A device holder on a robot's tray rides on a column, 23 × 31 × 155, that must slide up by 40 mm and be clamped by hand; this part guides it and ties it to the tray. From the tray's floor on the column's axis (x rearward), the lowered column stands 8 up, has a groove in each side, 4.6 wide and 2.3 deep, at x 6 over its lowest 85 mm, and takes an M4 clamping screw from behind at 42 up; a 74 mm wide jaw plate is fixed to its front from 33 up and moves with it. The tray has screw holes for M3 at x ±19.5, y ±27 and locating holes of 4.5 at x ±11, and a pupil may pull forward with 100 N on the open jaw above the raised column, 276 up.

The jaw plate has to pass, so the sleeve cannot be closed all round. Above 32.4 its front is cut away, and two ribs in the column's grooves hold it instead. The sleeve is 93 high, which leaves 45 of overlap with the column raised.

It is PA12, sintered lying down so that the layers run along it. The side walls are 3.7 and the rear wall 4. Where the open part begins, the moment is 100 × 244 = 24,400 N mm, which gives about 20 MPa against 45.

The clamping screw draws the column against the rear wall. Its slot ends the travel at 40. The foot, 54 × 70 × 8, has inserts for four screws. The pull of 27.6 N m over their 39 mm spacing loads the rear two with about 354 N each. Two 4 mm pegs locate the foot.

CAD program (OpenSCAD, mm):

```openscad
// Mast.

$fn = 96;

PLAY = 0.3;  // a side, between printed pieces that slide or slip together
LEAD_IN = 0.5;
M3_CLEAR = 3.4;
M4_CLEAR = 4.5;
M3_INSERT = 4;
INSERT_L = 6;
PEG_D = 4;
PEG_H = 3;
FOOT_L = 54;
FOOT_W = 70;
FOOT_T = 8;
FOOT_SCREWS = [39, 54];
FOOT_PEGS = [[-11, 0], [11, 0]];
MAST_L = 31;
MAST_W = 39;
MAST_H = 93;
COLUMN_L = 23;
COLUMN_W = 31;
GUIDE_X = 6;  // ribs in the mast, from its middle
GUIDE_W = 4;
GUIDE_H = 2.3;
LIFT = 40;
LOCK_Z = 42;
JAW_Z = 33;
EPS = 0.01;

// The four corners of a rectangle about x, y.
function corners(size, x = 0, y = 0) =
    [for (i = [-1, 1], j = [-1, 1]) [x + i * size[0] / 2, y + j * size[1] / 2]];

module peg() {
    translate([0, 0, -PEG_H])
        cylinder(h = LEAD_IN, r1 = PEG_D / 2 - LEAD_IN, r2 = PEG_D / 2);
    translate([0, 0, LEAD_IN - PEG_H])
        cylinder(h = PEG_H - LEAD_IN + EPS, d = PEG_D);
}

// A block from the foot to the mast's top, where it widens (side = 1) or narrows (side = -1).
module lead_in_block(size, side, over = 0) {
    top = MAST_H - LEAD_IN;
    rise = LEAD_IN + EPS + over;
    translate([0, 0, FOOT_T - over])
        linear_extrude(top - FOOT_T + over)
            square(size, center = true);
    translate([0, 0, top])
        linear_extrude(rise, scale = [for (s = size) (s + 2 * side * rise) / s])
            square(size, center = true);
}

// the column's room; it is clamped to the rear wall
module column_room() {
    difference() {
        translate([-PLAY, 0, 0])
            lead_in_block([COLUMN_L + 2 * PLAY, COLUMN_W + 2 * PLAY], 1);
        for (j = [-1, 1])
            translate([GUIDE_X, j * (COLUMN_W / 2 + PLAY), 0])
                lead_in_block([GUIDE_W, 2 * GUIDE_H], -1, EPS);
    }
}

module thumb_screw_slot() {
    travel = LIFT + 1 - (M4_CLEAR - 4) / 2;
    middle = LOCK_Z + (LIFT - 1) / 2 - (M4_CLEAR - 4) / 4;
    translate([COLUMN_L / 2 - EPS, 0, middle])
        rotate([90, 0, 90])
            linear_extrude(MAST_L)
                hull()
                    for (j = [-1, 1])
                        translate([0, j * travel / 2])
                            circle(d = M4_CLEAR);
}

difference() {
    union() {
        translate([-FOOT_L / 2, -FOOT_W / 2, 0])
            cube([FOOT_L, FOOT_W, FOOT_T]);
        translate([-MAST_L / 2, -MAST_W / 2, 0])
            cube([MAST_L, MAST_W, MAST_H]);
    }

    column_room();

    // the jaw plate slides here, in front of the column
    translate([2 * PLAY - COLUMN_L / 2 - MAST_L, -MAST_W / 2 - EPS, JAW_Z - 2 * PLAY])
        cube([MAST_L, MAST_W + 2 * EPS, MAST_H]);

    // the thumb screw's slot ends the travel
    thumb_screw_slot();

    for (p = corners(FOOT_SCREWS))
        translate([p[0], p[1], -EPS]) {
            cylinder(h = INSERT_L + EPS, d = M3_INSERT);
            cylinder(h = FOOT_T + 2 * EPS, d = M3_CLEAR);
        }
}

for (p = FOOT_PEGS)
    translate(p)
        peg();
```
